- Closes the gerotor oil pump on the end of a vacuum pump's shaft, and carries oil to and from the gears.
- Datum: shaft centre on the grey iron end plate's ground face; x right, y up, in mm.
- Gear pocket: 44 diameter, centred at (0, −2). The gears lie 0.08 below flush in all.
- The inner gear's teeth lie 10.5 to 14.5 from the shaft centre. The chambers round them grow on the right and shrink on the left.
- Oil arrives through a 5 mm hole at (14, −29) and leaves through another at (−10, 28).
- M5 threads at (30, 12), (−30, 12) and (−8, −32).
- Keep open two 5 mm spill holes at (−61, 13) and (−61, 23).
- The shaft stops 0.5 below the face. The oil case's wall is 19 beyond it.
- Oil: 1.7 bar, 10 to 80 °C.
- Quantity: 1,000 a year.

Both oil holes lie outside the gear pocket, so the cover has to bridge from them to the gears. Two channels milled in its inner face do this. They are 5 mm wide and 4 mm deep: 20 mm², as much as the 5 mm holes pass. Each has a short branch along the gear chambers, and its 5 mm width spans the inner gear's teeth from root to tip. About 17 mm of flat face separates suction from delivery.

An 82 mm disc leaves at least 6 mm of sealing face outside the channels and stays well clear of the spill holes.

Full pressure over the whole pocket would push with 0.17 × 1,520 = 260 N, or 86 N a screw. The disc is 10 mm thick, with 6 mm left behind the channels. Even a plate 6 mm thick throughout would bow only 0.7 × 0.17 × 33⁴ / (110,000 × 6³) = 0.006 mm if held all round, and less than twice that on three screws. The gears have 0.08 mm of play.

Cast iron grows with the end plate and runs well against oiled steel gears. The disc is turned, its channels are milled, and the inner face is ground flat to seal without a gasket.

The model, in build123d:

```python
"""Oil pump cover."""

from math import radians, tan
from typing import NamedTuple
from build123d import *

M5_CLEAR = 5.5
OIL_U = -10
COVER_D, COVER_T, KIDNEY_R, KIDNEY_W, KIDNEY_DEPTH = 82, 10, 12.5, 5, 4
OIL_IN = (14, -29)
OIL_OUT = (OIL_U, 28)
COVER_SCREWS = [(30, 12), (-30, 12), (-8, -32)]
POINT, LARGEST_DRILL = tan(radians(20)), 25  # slope of a drill's point; larger drills are flat
LEAD = tan(radians(30))  # slope of a lead-in
UP = (Align.CENTER, Align.CENTER, Align.MIN)
CUT = Mode.SUBTRACT
WAYS = {"+X": (1, 0, 0), "-X": (-1, 0, 0), "+Y": (0, 1, 0), "-Y": (0, -1, 0), "+Z": (0, 0, 1), "-Z": (0, 0, -1)}


class Holes(NamedTuple):
    """Holes of one size. how: drill, ream, flat (a milled recess) or bore (a fit); a pitch means tapped; lead: width of the lead-in."""
    name: str
    places: list
    way: str
    d: float
    depth: float
    how: str = "drill"
    pitch: float = 0
    thread: float = 0
    lead: float = 0

    @property
    def core(self):
        return self.d if self.how == "ream" else round(self.d - self.pitch + 0.01, 1)


def at(points, z):
    return [(u, v, z) for u, v in points]


def drill(table, point=POINT):
    for h in table:
        with Locations(*[Plane(p, z_dir=WAYS[h.way]) for p in h.places]):
            Cylinder(h.core / 2, h.depth, align=UP, mode=CUT)
            if h.pitch:
                Cylinder(h.d / 2, h.thread, align=UP, mode=CUT)
            if h.lead:
                Cone(h.d / 2 + h.lead, h.d / 2, h.lead / LEAD, align=UP, mode=CUT)
            if h.how == "drill" and point and h.core <= LARGEST_DRILL:
                with Locations((0, 0, h.depth)):
                    Cone(h.core / 2, 0, h.core / 2 * point, align=UP, mode=CUT)


def slot(a, b, width):
    with BuildSketch() as sketch:
        SlotCenterPoint((Vector(a) + Vector(b)) / 2, b, width)
    return sketch.sketch


def mill_pockets(pockets):
    """Each is a name, a plane, an outline and its depth under that plane."""
    for name, plane, sketch, depth in pockets:
        extrude(plane * sketch, amount=depth, dir=-plane.z_dir, mode=CUT)


COVER_HOLES = [Holes("screw holes", at(COVER_SCREWS, 0), "+Z", M5_CLEAR, COVER_T + 1),
               Holes("counterbores", at(COVER_SCREWS, COVER_T), "-Z", 10, 4, "flat")]
COVER_POCKETS = [(name, Plane.XY, slot((side * KIDNEY_R, 0), end, KIDNEY_W), -KIDNEY_DEPTH)
                 for name, side, end in [("suction channel", 1, OIL_IN), ("suction port", 1, (10, 7)),
                                         ("delivery channel", -1, OIL_OUT), ("delivery port", -1, (-11, -8))]]

with BuildPart() as cover:
    Cylinder(COVER_D / 2, COVER_T, align=UP)
    mill_pockets(COVER_POCKETS)
    drill(COVER_HOLES)

result = cover.part
```
